The left end of a drone's tailplane is open and needs a closed, smooth tip, 40 a year. At that end the tailplane has a 245 mm chord and is 25 mm thick, with 0.5 mm plastic skins. It tapers: 14 mm further in, its leading edge lies 2.6 mm further forward and it is 0.25 mm thicker. Its last rib stands 16 mm inside the end, and its rear spar's front face lies 72 mm ahead of the trailing edge. At 40 m/s the tip carries roughly 10 N of air load. It's far behind the balance point, so it must be light, and it lives outdoors and gets knocked in a van.

Weight at the tail has to be balanced at the nose, so the tip is a hollow shell. A swept, curved hollow shape has no simple mould, and nylon powder printing makes it in one piece. PA12 also takes a knock without cracking.

The outer wall is about 1 mm above and below, and 3 to 5 mm at the swept leading edge; the last 14 mm before the trailing edge is solid. Towards the end, where the chord falls below about 94 mm, there is no useful room inside and the tip becomes solid, which suits the corner that hits things first. From the joint it runs 102 mm outward and drops 71 mm.

A spigot 14 mm deep slides into the skins and is bonded there. It stops 2 mm short of the rib and 1 mm ahead of the rear spar. It is 1.5 mm thick, 2 mm at its rear wall, and at the joint it lies 0.15 mm inside the skins for the glue. The spigot is straight but the tailplane widens inward, so at the spigot's inner end the gap is about 0.3 mm above and below, and 2.7 mm at the leading edge. The glue must be thickened epoxy, which fills that. Its middle is open, so loose powder can be emptied out after printing.

The part in CadQuery (millimetres):

```python
"""Left tail tip."""

import math
import cadquery as cq

SEAM = 0.05
BOND = 0.15  # glue line under a formed skin
HINGE_GAP = 2
TIP_WALL, SPIGOT = 1, 14
REAR_SPAR_W = 6
CREST = 0.3  # share of the chord at which each side is fullest
SLOPE = 0.11  # of the flat rear flanks
FLAT = 78  # how far ahead of the trailing edge they begin
SKIN = 0.5
FLAP = 65  # chord of the control surface
EDGE = SKIN - SEAM  # half the thickness of the trailing edge
BAY = -FLAP - HINGE_GAP / 2  # y at which the fixed skins end ahead of the control surface
TAIL_TIP = (245, 12.5)  # chord, height above and below the chord plane
TAIL_DROOP = ((0, 0, 0, 0, 245), (13, -2, -14, -1, 237), (28, -9, -29, -3, 218), (48, -23, -38, -8, 183), (70, -42, -41, -16, 139),
              (90, -60, -42, -27, 94), (102, -71, -42, -42, 50))


def rear(y, inset=0):
    """Height of a flat rear flank."""
    return EDGE - SLOPE * y - inset * math.hypot(1, SLOPE)


def outline(chord, height, flat, inset=0, end=0):
    """The aerofoil from the leading edge to y = end, drawn on the YZ plane."""
    nose, crest, high = inset - chord, -chord * (1 - CREST), height - inset
    corner = -(high - rear(0, inset)) / SLOPE
    front = [(nose, 0), (nose, high / 2), (nose + 0.38 * (crest - nose), high), (crest, high)]
    back = [(crest, high), (corner, high), (-flat, rear(-flat, inset))]
    return (
        cq.Workplane("YZ")
        .bezier(front)
        .bezier(back)
        .lineTo(end, rear(end, inset))
        .lineTo(end, -rear(end, inset))
        .lineTo(-flat, -rear(-flat, inset))
        .bezier([(y, -z) for y, z in reversed(back)])
        .bezier([(y, -z) for y, z in reversed(front)])
        .wire()
    )


def row_at(rows, y):
    """The row at y, on curves that pass through the given rows and never overshoot them."""
    rates = [[(v - u) / (b[0] - a[0]) for u, v in zip(a, b)] for a, b in zip(rows, rows[1:])]
    slopes = [rates[0], *([2 * p * q / (p + q) if p * q > 0 else 0 for p, q in zip(a, b)] for a, b in zip(rates, rates[1:])), rates[-1]]
    k = max(i for i, row in enumerate(rows[:-1]) if row[0] <= y)
    h = rows[k + 1][0] - rows[k][0]
    t = (y - rows[k][0]) / h
    return [(1 + 2 * t) * (1 - t) ** 2 * a + t * (1 - t) ** 2 * h * p + t * t * (3 - 2 * t) * b + t * t * (t - 1) * h * q
            for a, b, p, q in zip(rows[k], rows[k + 1], slopes[k], slopes[k + 1])]


def tip_rows(rows, hollow):
    """Rows at half steps; the hollow stops where the tip gets too thin for one."""
    counted = [(k, *row) for k, row in enumerate(rows)]
    fine = [row_at(counted, k / 2)[1:] for k in range(2 * len(rows) - 1)]
    return [row for row in fine if row[4] > 85] if hollow else fine


def tip_sections(rows, inset=0):
    """The panel's last aerofoil, shrunk, rolled and set out along the tip."""
    chord, high = TAIL_TIP
    sections = []
    for out, up, roll, aft, small in tip_rows(rows, bool(inset)):
        size = high * small / chord
        flat = FLAT * (size - EDGE) / (high - EDGE)
        length = small - 4 * inset  # the swept nose needs a deeper wall
        foil = outline(length, size, flat, inset, -14 * inset).val()
        sections.append(foil.moved(cq.Location((out, aft, up), (0, -roll, 0))))
    return sections


end = BAY - REAR_SPAR_W - 1
hollow = cq.Workplane(obj=cq.Solid.makeLoft(tip_sections(TAIL_DROOP, TIP_WALL)))
wall = outline(*TAIL_TIP, FLAT, SKIN + BOND, -12).extrude(TIP_WALL)
spigot = outline(*TAIL_TIP, FLAT, SKIN + BOND, end).extrude(-SPIGOT)
bore = (
    outline(*TAIL_TIP, FLAT, SKIN + BOND + 1.5 * TIP_WALL, end - 2 * TIP_WALL)
    .extrude(-2 * SPIGOT)
    .translate((1.5 * TIP_WALL, 0, 0))
)

result = (
    cq.Workplane(obj=cq.Solid.makeLoft(tip_sections(TAIL_DROOP)))
    .cut(hollow)
    .union(wall)
    .union(spigot)
    .cut(bore)
    .mirror("YZ")
)
```
